The rear end of a tubular stainless camera housing must be closed against rain and hold the camera's connector. The tube is 40 mm outside and 36 mm inside, and the camera module begins 8 mm in from its end; the connector has an M12 × 1.5 stem 12 mm long and sits on the axis. Each robot has three such cameras, which makes thirty closures a year.

All surfaces are round and share one axis, so I turn it from bar in a single simple shape: a flange with a thread through it, and a hollow spigot. Stainless steel 304 matches the tube, so rain sets up no corrosion between the two.

The spigot is 35.94 mm across and 8 mm long. It uses the whole free depth up to the camera and leaves 0.06 mm on the diameter for adhesive, which holds and seals the joint without screws in a 2 mm wall. The flange is as wide as the tube, 40 mm, and covers its end. It is 12 mm thick, and that thickness is chosen for the thread: it is the full length of the connector's stem.

With a flange of only 4 mm, the stem would reach through the spigot and end right against the camera, and the leads between the two would have 0 mm of room. So the flange holds the whole thread, and the spigot is bored out to 30 mm over its full 8 mm, which leaves that depth to the leads and a wall of 3 mm round them. The connector sits 8 mm further back than with the thin flange. I therefore ask the designer of the robot's hand to clamp the camera there 8 mm further forward, or its cable strikes the wrist's plug as the hand turns.

The model, in OpenSCAD:

```openscad
// Camera cap. Its axis is z; the tube's end lies at z = -68, and the camera toward +z.

$fn = 96;

GLAND_THREAD = 12;
EDGE = 0.5;  // lead-in chamfer

OPTIC_D = 40;
CAMERA_Z = -68;

FLANGE_H = 12;
SPIGOT_D = 35.94;
SPIGOT_BORE = 30;
SPIGOT_H = 8;

// Half the section, with its edges broken
module section() {
    bottom = CAMERA_Z - FLANGE_H;
    top = CAMERA_Z + SPIGOT_H;

    polygon([
        // outside, upward
        [OPTIC_D / 2 - EDGE, bottom],
        [OPTIC_D / 2, bottom + EDGE],
        [OPTIC_D / 2, CAMERA_Z - EDGE],
        [OPTIC_D / 2 - EDGE, CAMERA_Z],
        [SPIGOT_D / 2, CAMERA_Z],
        [SPIGOT_D / 2, top - EDGE],
        [SPIGOT_D / 2 - EDGE, top],
        // inside, downward
        [SPIGOT_BORE / 2 + EDGE, top],
        [SPIGOT_BORE / 2, top - EDGE],
        [SPIGOT_BORE / 2, CAMERA_Z],
        [GLAND_THREAD / 2 + EDGE, CAMERA_Z],
        [GLAND_THREAD / 2, CAMERA_Z - EDGE],
        [GLAND_THREAD / 2, bottom + EDGE],
        [GLAND_THREAD / 2 + EDGE, bottom]
    ]);
}

// The flange holds the connector's whole stem; the leads lie in the bored-out spigot
rotate_extrude() section();
```
